We need the right-hand trailing arm that carries one end of a sweeper's roller brush. Take the pivot shaft's axis as datum: 20 mm diameter, with a hub 36 mm across that will be joined to the arm's inboard face. The roller's axis is 250 mm behind it and 72 below. There a two-bolt flange bearing sits on the outboard face, with M8 screws 71 mm apart on a level line, and the roller's 26 mm spigot passes through to it.

The lift can put up to 110 N m on the arm, and a tight turn drags the roller sideways with about 100 N. The arm comes off whenever the roller is changed. Wet grit; 150 a year.

All its neighbours lie on two parallel faces, so the arm can be a flat plate, laser cut from S235. Thickness follows from the screws: 8 mm gives M8 one diameter of thread, so the bearing needs no nuts behind it.

Between the two axes the arm is about 58 deep. The lift's 110 N m then gives 110,000 / (8 x 58² / 6) = 25 MPa. The sideways drag matters more, 100 N x 260 mm on the thin direction, and still makes only 42 MPa.

Round the pivot the plate reaches some 28 mm from the axis, which leaves 10 outside the hub for a weld all round. The shaft's hole is 21, so that the hub alone locates on the shaft. The spigot's hole is 29, which gives 1.5 mm all round and lets the arm be drawn off without catching. Powder coating follows the welding, with the M8 threads, the hub's bore and the 6 mm cross hole for its lock pin plugged.

The model, in CadQuery:

```python
"""Roller arm. x runs forward and y up from the ground under the rear axle, so the pivot shaft's axis is at (600, 215); the inboard face lies on z = 0."""

import cadquery as cq

ROLLER_AT = (350, 143)
SHAFT_D = 20
ROLLER_SPIGOT = 26
LIFT_SHAFT_AT = (600, 215)
ARM_T = 8
BEARING_HOLES = 71


def rounded_polygon(corners, thickness):
    """A plate from corners (u, v, radius)."""
    plate = cq.Workplane("XY").polyline([c[:2] for c in corners]).close().extrude(thickness)
    for u, v, radius in corners:
        corner = cq.selectors.NearestToPointSelector((u, v, thickness / 2))
        plate = plate.edges("|Z").edges(corner).fillet(radius)
    return plate


ROLLER_BEARING_HOLES = [(ROLLER_AT[0] + way * BEARING_HOLES / 2, ROLLER_AT[1]) for way in (-1, 1)]


def roller_arm(upper_edge):
    return (
        rounded_polygon([(296, 114, 18), (385, 114, 30), (636, 194, 24), *upper_edge, (296, 172, 18)], ARM_T)
        .faces(">Z")
        .workplane(origin=(0, 0, 0))
        .pushPoints([LIFT_SHAFT_AT])
        .hole(SHAFT_D + 1)
        .pushPoints([ROLLER_AT])
        .hole(ROLLER_SPIGOT + 3)
        .pushPoints(ROLLER_BEARING_HOLES)
        .hole(8)
    )


result = roller_arm([(618, 250, 24), (380, 173, 60)])
```
